This part closes the top of a concrete-filled steel base and is also the floor of an oil sump. A granite slab stands on it. Datum: the centre of the sump floor, y toward the back.

- Below: a welded box, 895 mm square outside, corners R22, wall 10 mm.
- Slab supports, welded on: six plain 80 mm pads, and three bosses with 39.6 mm spigots at x 0, y −160, 10 and 180.
- Drain: a 26.9 mm pipe comes up at x 275, y −200 and ends 4 mm below the sump floor.
- Sump wall: a loose steel frame, 780 mm square inside and 872 outside, with 24 clearance holes for M8. They lie 424 mm from the centre lines, six a side at 152.4 mm pitch. It seals on an O-ring, 1000 × 5 mm.
- Load: 1,100 kg down; 12.7 kN of reversing lift through the bosses.
- No oil may reach the concrete or the floor.
- 25 a year.

An oil-tight floor that also carries a slab calls for one thick, weldable plate: S235, laser cut from 25 mm. Even if it spanned 875 mm between two walls without help from the concrete, the lift would stress it to 12,700 × 875 / 4 / 78,600 mm³ = 35 MPa.

Welding warps the plate, so the seal face is machined afterwards. It lies 1 mm below the 774 mm square sump floor, which keeps the cut to the rim. Its groove is 6.6 mm wide and 3.8 mm deep and squeezes the 5 mm cord by 24%. The groove's inner wall is 3,185 mm round against the ring's 3,142, so the ring is slightly stretched and stays put during assembly.

The 24 M8 holes are blind, 18 mm deep, with 6 mm of steel below them. Only four holes go through: three of 40 mm, which locate the bosses, and one of 27.3 mm for the drain. All four are sealed by welds.

The part in CadQuery (millimetres):

```python
"""Deck. The origin is the centre of its underside, 25 mm below the sump floor; z points up."""

import cadquery as cq

BASE, BASE_R, EDGE_R = 895, 22, 16
DECK_T = 25
SUMP, LAND_CUT = 774, 1  # the flange's land is machined round the sump floor
SEAL = 810
SEAL_R = 20
SEAL_W = 6.6
SEAL_H = 3.8
BOSS_SPIGOT = 40
SPIGOT_PLAY = 0.4
PLUG_AT = (275, 72)
PIPE_D = 26.9
DRAIN_AT, DRAIN_HOLE = (PLUG_AT[0], -200), PIPE_D + SPIGOT_PLAY
BOLT_OUT = 424
BOLT_PITCH = 152.4
BOLTS_A_SIDE = 6
BOLT_DRILL = 18
RAIL_BOLTS = (-170, 0, 170)
PLATE_Y = 10


def four_sides(us, out):
    return [p for u in us for p in ((u, -out), (out, u), (-u, out), (-out, -u))]


def rounded_plate(size, radius, z, height):
    return (
        cq.Workplane("XY", origin=(0, 0, z))
        .box(size, size, height, centered=(True, True, False))
        .edges("|Z")
        .fillet(radius)
    )


BOLTS = four_sides([(i - (BOLTS_A_SIDE - 1) / 2) * BOLT_PITCH for i in range(BOLTS_A_SIDE)], BOLT_OUT)
BOSSES = [(0, PLATE_Y + y) for y in RAIL_BOLTS]

deck = (
    rounded_plate(BASE, BASE_R, 0, DECK_T - LAND_CUT)
    .faces(">Z")
    .edges()
    .fillet(EDGE_R)
    .faces(">Z")
    .workplane(origin=(0, 0, 0))
    .pushPoints(BOLTS)
    .hole(8, BOLT_DRILL)
)

groove_z = DECK_T - LAND_CUT - SEAL_H
groove = rounded_plate(SEAL + SEAL_W, SEAL_R + SEAL_W / 2, groove_z, SEAL_H).cut(
    rounded_plate(SEAL - SEAL_W, SEAL_R - SEAL_W / 2, groove_z, SEAL_H)
)

result = (
    deck.cut(groove)
    .union(cq.Workplane("XY").box(SUMP, SUMP, DECK_T, centered=(True, True, False)))
    .faces(">Z")
    .workplane(origin=(0, 0, 0))
    .pushPoints(BOSSES)
    .hole(BOSS_SPIGOT)
    .pushPoints([DRAIN_AT])
    .hole(DRAIN_HOLE)
)
```
